The core of a robot's lower leg joins two knee plates to the ankle and holds two ankle drives, each 72 mm across and 56 long; 200 are needed a year. From the knee axis (x forward, y left, z up), the plates lie on faces at y ±32, each with four M5 screws at x/z 42/−68, 51.5/−88, 51.5/−125 and 47/−147, and the left one has 5 mm dowels at 52/−63 and 52.5/−136 for 380 N m; the drives' axes are at x 10, z −110 and −194, with output faces at y 30 and −30 and 40 mm cranks, 4 thick, that swing 61° up and 71° down from straight back, each with a screw head 3.3 high on its back at the tip. Rods run from the cranks to the heel, the upper one past the lower drive, the ankle's 12 mm pin lies at x 0, z −396 through a cross 39.8 mm wide with its bushes and carries up to 4.9 kN, and cover screws enter at (38, ±32, −236) and (0, ±14, −152).

One piece has to keep the knee joint, two drives and the ankle pin in line, so I mill it from a single block of 7075 in three set-ups.

The drives lie across the leg in 73 mm pockets, opened from opposite sides. Their axes are 84 mm apart, which leaves 11 mm between the pockets. Each drive bolts to a 6 mm floor that stays a closed ring.

The cranks start 2 mm inside the frame's flanks, so each gets a milled way 4.5 mm deep behind its seat. Where the long rod passes the lower drive, behind x −10, the floor is thinned to 3.5 mm. A web widens the ring there to make up for it.

Below the drives, pockets from both sides leave a 6 mm middle web between two chords. The foot is a fork with a 40 mm gap. Each cheek holds 10 mm of the pin, so 4.9 kN gives 4,900 / (2 × 10 × 12) = 20 MPa. The pin's hole stops 2 mm short of the right flank, and the pin is pressed to that floor.

The part in FreeCAD (millimetres):

```python
"""Shank frame."""

import math
import FreeCAD as App
import Part
from FreeCAD import Vector

DOWEL_PLAY, DOWEL_NIP = 0.02, 0.02  # a dowel's hole is so much wider where it slides or is bonded, or narrower where it is pressed
LEAD = 0.4  # lead-in chamfer


class MEDIUM:
    """One size of joint drive. Its output face is z = 0 and its body lies toward -z; +x is the way its cable leaves."""
    od = 72
    length = 56
    bolts = (6, 3, 66)  # through bolts: count, size, circle
    window = 44  # rear pilot
    stack_pin = (47, 15)  # two dowels through ring, housing and cover into the link: length, angle


def circle_of(count, diameter, first=None):
    """Points of a bolt circle; unless told, they straddle the x axis, where the cable runs."""
    first = 180 / count if first is None else first
    return [(diameter / 2 * math.cos(a), diameter / 2 * math.sin(a)) for a in (math.radians(first + 360 * k / count) for k in range(count))]


def bolt_points(d):
    return circle_of(d.bolts[0], d.bolts[2])


def stack_points(d):
    return circle_of(2, d.bolts[2], d.stack_pin[1])


def lead_in(origin, direction, diameter):
    """Chamfers the mouth of a bore that runs in the direction."""
    return Part.makeCone(diameter / 2 + LEAD, diameter / 2, LEAD, origin, direction)


def drive_seat(d, plane, thick):
    """What a link needs to carry a drive whose output face is the plane: the pilot window, the dowels' holes and the bolts' threads."""
    end = -d.length - thick
    tools = [Part.makeCylinder(d.window / 2, thick, Vector(0, 0, end)),
             lead_in(Vector(0, 0, -d.length), Vector(0, 0, -1), d.window)]
    tools += [Part.makeCylinder(d.bolts[1] / 2, thick, Vector(x, y, end)) for x, y in bolt_points(d)]
    tools += [Part.makeCylinder((d.bolts[1] + DOWEL_PLAY) / 2, thick, Vector(x, y, end)) for x, y in stack_points(d)]
    return [tool.transformed(plane.toMatrix()) for tool in tools]


X = Vector(1, 0, 0)
Y = Vector(0, 1, 0)
LEFT, RIGHT = 1, -1
SHANK = 396


def seat(origin, axis, cable):
    """The output face of a drive, in the frame of a piece."""
    return App.Placement(origin, App.Rotation(cable, axis.cross(cable), axis, "ZXY"))


def outline(corners):
    """A face in x and z through corners (u, v) or (u, v, radius)."""
    points = [Vector(c[0], 0, c[1]) for c in corners]
    count = len(points)
    stops = []
    for i, c in enumerate(corners):
        p = points[i]
        if len(c) == 2:
            stops.append([p])
            continue
        a = (points[i - 1] - p).normalize()
        b = (points[(i + 1) % count] - p).normalize()
        half = a.getAngle(b) / 2
        reach = c[2] / math.tan(half)
        middle = p + (a + b).normalize() * (c[2] / math.sin(half) - c[2])
        stops.append([p + a * reach, middle, p + b * reach])
    edges = []
    for i, stop in enumerate(stops):
        if len(stop) == 3:
            edges.append(Part.Arc(*stop).toShape())
        edges.append(Part.LineSegment(stop[-1], stops[(i + 1) % count][0]).toShape())
    return Part.Face(Part.Wire(edges))


def slab(corners, y0, y1):
    """A side outline in x and z, between two values of y."""
    return outline(corners).translated(Vector(0, y0, 0)).extrude(Vector(0, y1 - y0, 0))


def across(points, diameter, y0, y1):
    """Holes or drums along y, at points in x and z."""
    return [Part.makeCylinder(diameter / 2, abs(y1 - y0), Vector(x, min(y0, y1), z), Y) for x, z in points]


def crank_slot(origin, angle, end, width, y0, y1):
    """A round-ended slot from the origin toward -x, turned about y; here, a crank's way."""
    r = width / 2
    x0, x1, y, z = origin.x, origin.x - end, min(y0, y1), origin.z
    a, b = Vector(x0, y, z + r), Vector(x1, y, z + r)
    c, d = Vector(x1, y, z - r), Vector(x0, y, z - r)
    wire = Part.Wire([
        Part.LineSegment(a, b).toShape(),
        Part.Arc(b, Vector(x1 - r, y, z), c).toShape(),
        Part.LineSegment(c, d).toShape(),
        Part.Arc(d, Vector(x0 + r, y, z), a).toShape(),
    ])
    return Part.Face(wire).extrude(Vector(0, abs(y1 - y0), 0)).rotated(origin, Y, angle)


WELL_THREAD = 7.5


def tap_wells(wells, depth=WELL_THREAD):
    return [Part.makeCylinder(3 / 2, depth + 0.5, origin - outward * depth, outward) for origin, outward in wells]


SPINE, FORK_GAP, ANKLE_LUG = 32, 20, 14  # half widths and the lug's radius
CALF_X, CALF_Z, CRANK, CRANK_THICK = 10, {LEFT: -110, RIGHT: -194}, 40, 4  # by the side on which the crank lies; the upper rod end swings under the knee's drum
CALF_LEAD = {LEFT: Vector(-0.5, 0, 0.866), RIGHT: Vector(-1, 0, 1)}  # the lower drive is turned so that the long rod passes beside its bolts' tips
CALF = {s: seat(Vector(CALF_X, s * (MEDIUM.length + 6 - SPINE), z), Y * s, CALF_LEAD[s]) for s, z in CALF_Z.items()}
CRANK_SWING, CRANK_WAY = (61, -71), (CRANK - 2.5, 24, 4.5)  # how far a crank turns up and down with full pitch and roll together; its way in the frame: end, width, depth behind the crank
ROD_WAY = (-10, 2.5)  # behind this x the lower drive's floor is so much thinner, for the long rod
SHANK_BOLTS, SHANK_DOWELS = [(42, -68), (51.5, -88), (47, -147), (51.5, -125)], [(52, -63), (52.5, -136)]  # the dowels carry the knee's torque
FRAME_DOWEL = 5, 16
CALF_WEB = [(0, -147), (-14, -151, 5), (-31, -182, 30), (-31, -204, 30), (-5, -246), (0, -246)]  # widens the lower drive's floor, which is the rear chord of the shank
ANKLE_PIN = 12
ANKLE_PIN_LONG = 60
SHANK_WELLS = [(Vector(38, s * SPINE, -236), Y * s) for s in (LEFT, RIGHT)]
CALF_WELLS = [(Vector(0, y, sum(CALF_Z.values()) / 2), X * -1) for y in (-14, 14)]


def dowel_holes(points, y, side):
    """For dowels that stand half their length each side of the face at y."""
    return across(points, FRAME_DOWEL[0] + DOWEL_PLAY, y, y + side * (FRAME_DOWEL[1] / 2 + 1))


frame = slab([(34, -58, 3), (58, -45, 4), (58, -175, 150), (46, -262, 300), (14, -SHANK + 20), (ANKLE_LUG, -SHANK), (-ANKLE_LUG, -SHANK), (-9, -SHANK + 45, 60), (-9, -242, 30), (0, -222), (0, -80), (10, -67, 10)], -SPINE, SPINE)
frame = frame.fuse(across([(0, -SHANK)], 2 * ANKLE_LUG, -SPINE, SPINE)).removeSplitter()
frame = frame.fuse(slab(CALF_WEB, SPINE - 12, SPINE - ROD_WAY[1])).removeSplitter()  # the rod and the upper crank pass over it
for s, z in CALF_Z.items():
    frame = frame.fuse(across([(CALF_X, z)], MEDIUM.od, -s * SPINE, -s * (SPINE - 6))).removeSplitter()
    frame = frame.cut(across([(CALF_X, z)], MEDIUM.od + 1, -s * (SPINE - 6), s * SPINE))
    for tool in drive_seat(MEDIUM, CALF[s], 6):  # the floor is a closed ring; the cable goes over it into the window
        frame = frame.cut(tool)
    origin = CALF[s].Base
    for angle in CRANK_SWING:
        frame = frame.cut(crank_slot(origin, angle, *CRANK_WAY[:2], origin.y - s * CRANK_WAY[2], origin.y + s * CRANK_THICK))
    for window in ([(-2, -248, 6), (40, -248, 6), (28, -304, 6), (-2, -304, 6)], [(-2, -310, 5), (26, -310, 5), (14, -358, 5), (-2, -358, 5)]):
        frame = frame.cut(slab(window, *sorted((s * 3, s * SPINE))))
frame = frame.cut(Part.makeBox(ROD_WAY[0] - CALF_X + MEDIUM.od, ROD_WAY[1], MEDIUM.od,
                               Vector(CALF_X - MEDIUM.od, SPINE - ROD_WAY[1], CALF_Z[RIGHT] - MEDIUM.od / 2)))
fork = slab([(-FORK_GAP, -SHANK - 20), (FORK_GAP, -SHANK - 20), (FORK_GAP, -SHANK + 27, 7), (-FORK_GAP, -SHANK + 27, 7)], -30, 30)
frame = frame.cut(fork.rotated(Vector(0, 0, 0), Vector(0, 0, 1), 90))
frame = frame.cut(across([(0, -SHANK)], ANKLE_PIN - DOWEL_NIP, -ANKLE_PIN_LONG / 2, SPINE))  # the pin is pressed to the hole's floor
frame = frame.cut(lead_in(Vector(0, SPINE, -SHANK), Y * -1, ANKLE_PIN - DOWEL_NIP))
for s in (LEFT, RIGHT):
    frame = frame.cut(across(SHANK_BOLTS, 5, s * SPINE, s * (SPINE - 14)))
frame = frame.cut(dowel_holes(SHANK_DOWELS, SPINE, RIGHT))
frame = frame.cut(tap_wells(SHANK_WELLS + CALF_WELLS))

result = frame.removeSplitter()
Part.show(result)
```
